Inside a robot's mast we need an upright that holds the fixed end of a cable chain and the middle of one side cover.

Heights are from the foot plate's top, x from the mast's middle. The top cap's underside is at 1,073. It also rests on a load-bearing column beside your piece, so the two lengths must agree. Foot plate and cap have holes for M5 screws at x 67.5. The cover's inner face is at x 73.5, with M4 screws from outside at heights 35, 395 and 755. The chain's bracket lies against x 61.5, with M4 screws from the inside at 554 and 565. All these screws lie in one plane.

The chain and its cables pull with 10 N at most, and the post may give 2 mm. Along the cover there's room for 30 mm. Damp air. Sixty a year.

Chain and cover leave exactly 12 mm between them, so a 12 × 20 flat bar fills the gap and both screw straight to it. In 6061 it needs no coat in damp air.

The bar is sawn to 1,073 mm in the same cut as the column beside it. Their lengths then agree whatever the saw's stop does, and the cap sits on both without rocking.

Each end has an M5 thread, 14 mm deep, for the screws through foot plate and cap. The five M4 holes are tapped right through the 12 mm, so cover screws enter from one side and chain screws from the other, all with one jig.

With 10 N at mid-height and ends that only pivot, the bar gives 10 × 1,073³ / (48 × 69,000 × 2,880) = 1.3 mm.

CAD program (OpenSCAD, mm):

```openscad
// Chain post. Holds the cable chain's fixed end and the right cover.
//
// Origin: middle of the bar's lower end, which stands on the foot plate at x 67.5 from the mast's middle; +x faces the cover.
// The height constants below count from the floor, and the foot plate's top (MAST_Z) is at 405.

$fn = 96;

PITCH = 0.8;  // M5, ISO 261 coarse thread
CORE = 4.2;  // M5 tap drill
DECK_TOP = 390;
FOOT_T = 12;
FOOT_GAP = 3;
MAST_TOP = 1503;
MAST_CAP_T = 10;
MAST_CAP_PLUG = 15;
COVER_SCREW_Z = [440, 800, 1160];
CHAIN_POST_W = 12;
CHAIN_POST_D = 20;
CHAIN_TAB_HOLES = [9, 20];
CHAIN_FIXED_Z = 950;
FOOT_Z = DECK_TOP + FOOT_GAP;
MAST_Z = FOOT_Z + FOOT_T;
COVER_TOP = MAST_TOP - MAST_CAP_T;
SPINE_TOP = COVER_TOP - MAST_CAP_PLUG;
CHAIN_SCREW_Z = [for (rise = CHAIN_TAB_HOLES) CHAIN_FIXED_Z + rise];
eps = 0.01;

// Hole down from z = 0.
module drill(d, depth) {
    translate([0, 0, -depth])
        cylinder(d = d, h = depth + eps);
}

// Blind M5 thread, with the core hole three pitches deeper.
module tap(depth) {
    drill(5, depth);
    drill(CORE, depth + 3 * PITCH);
}

length = SPINE_TOP - MAST_Z;
half = CHAIN_POST_W / 2;

difference() {
    translate([-half, -CHAIN_POST_D / 2, 0])
        cube([CHAIN_POST_W, CHAIN_POST_D, length]);

    rotate([180, 0, 0])
        tap(14);
    translate([0, 0, length])
        tap(14);

    for (z = concat(COVER_SCREW_Z, CHAIN_SCREW_Z))
        translate([half, 0, z - MAST_Z])
            rotate([0, 90, 0])
                drill(4, CHAIN_POST_W + eps);
}
```
